- The main member of a ham stand: it carries a fork post at its low end and a clamp head at its high end, and rocks on an axle between them.
- Datum: underside of the low seat, on the post's axis; x toward the high end, z up.
- Post: 21 mm foot, standing square on the low seat, with an M6 thread up its axis. The seat comes within 3 mm of the board, so nothing may stick out below.
- Axle: x 252.7, z -17.6. A pivot block above it, 40 mm long and 10 mm thick, has its top hollowed to a radius of 296 mm, 11 mm from the axle, facing up and 21 degrees toward the low end.
- High seat: top face centred at x 434, z 166, rising 3 degrees; a 24 mm strap crosses it.
- It passes between cheeks 34 mm apart and rocks 33 degrees each way over a board 40 mm below the axle. The board is 500 mm long, with the axle over its middle, and each seat comes down across one of its ends, with only the seat's tip outside.
- Load: 120 N down, 261 mm from the axle.
- Indoors, salt and fat. 1,500 a year.

A straight bar between the two seats would pass about 110 mm above the axle. The arm is therefore a bow, with an inside radius of 290 mm over 88.5 degrees, whose underside fits the block's 296 mm hollow. Rocked 33.5 degrees toward the low end, the bow lies on the board. Toward the high end, the underside of the high seat meets the board's end edge first, at 33 degrees, with the bow still 2 mm up. Either way the arm is its own stop.

The section is 30 x 6 mm, which leaves 2 mm to each cheek. At the block's edge 120 N x 0.24 m makes 29 Nm; on 180 mm³ that is 160 MPa, under half the yield of S355.

The blank is laser cut and the bow is rolled first. Its straight ends then become the two seats, bent on the brake. Those bends have a 14 mm inside radius, more than twice the thickness, as S355 asks. The low end is rounded about the post. Its 6.6 mm hole is countersunk from below so that the screw lies flush, and is drilled after bending to keep its place. Polish and chrome deal with the salt.

The model, in CadQuery:

```python
"""Arm."""

import math

import cadquery as cq

BOLT_HOLE = 6.6
ARM_W = 30
ARM_T = 6
ARM_R = 290
ARM_BEND = 14
ARM_RUN = [(16, -23, ARM_BEND), (6, 88.5, ARM_R), (6, -62.5, ARM_BEND), (20, 0, 0)]
CSK_D = 13.6


def beside(point, heading, distance):
    """The point at a distance to the left of a heading."""
    a = math.radians(heading)
    return (point[0] - distance * math.sin(a), point[1] + distance * math.cos(a))


def centre_line(run, t):
    """The middle of a bent strip, from the origin along +x, as points with headings.

    Each bend gives its start, middle and end; the run ends with a flat.
    """
    start, heading = (0, t / 2), 0
    stations = [(start, heading)]
    for flat, angle, radius in run:
        a = math.radians(heading)
        start = (start[0] + flat * math.cos(a), start[1] + flat * math.sin(a))
        stations.append((start, heading))
        if angle:
            r = math.copysign(radius + t / 2, angle)
            centre = beside(start, heading, r)
            for turn in (angle / 2, angle):
                stations.append((beside(centre, heading + turn, -r), heading + turn))
            start, heading = stations[-1]
    return stations


def along(profile, points):
    """Draw one side of a strip: flats with a bend between each two."""
    for i in range(1, len(points) - 1, 3):
        profile = profile.lineTo(*points[i]).threePointArc(points[i + 1], points[i + 2])
    return profile.lineTo(*points[-1])


def strip(run, t, width):
    """A bent strip that starts on z = 0, with its width along y."""
    stations = centre_line(run, t)
    lower = [beside(p, heading, -t / 2) for p, heading in stations]
    upper = [beside(p, heading, t / 2) for p, heading in stations]
    profile = along(cq.Workplane("XZ").moveTo(*lower[0]), lower).lineTo(*upper[-1])
    return along(profile, upper[::-1]).close().extrude(width / 2, both=True)


arm = (
    strip(ARM_RUN, ARM_T, ARM_W)
    .union(cq.Workplane("XY").circle(ARM_W / 2).extrude(ARM_T))
    .copyWorkplane(cq.Workplane("YX"))  # faces down
    .cskHole(BOLT_HOLE, CSK_D, 90, ARM_T)
)

result = arm
```
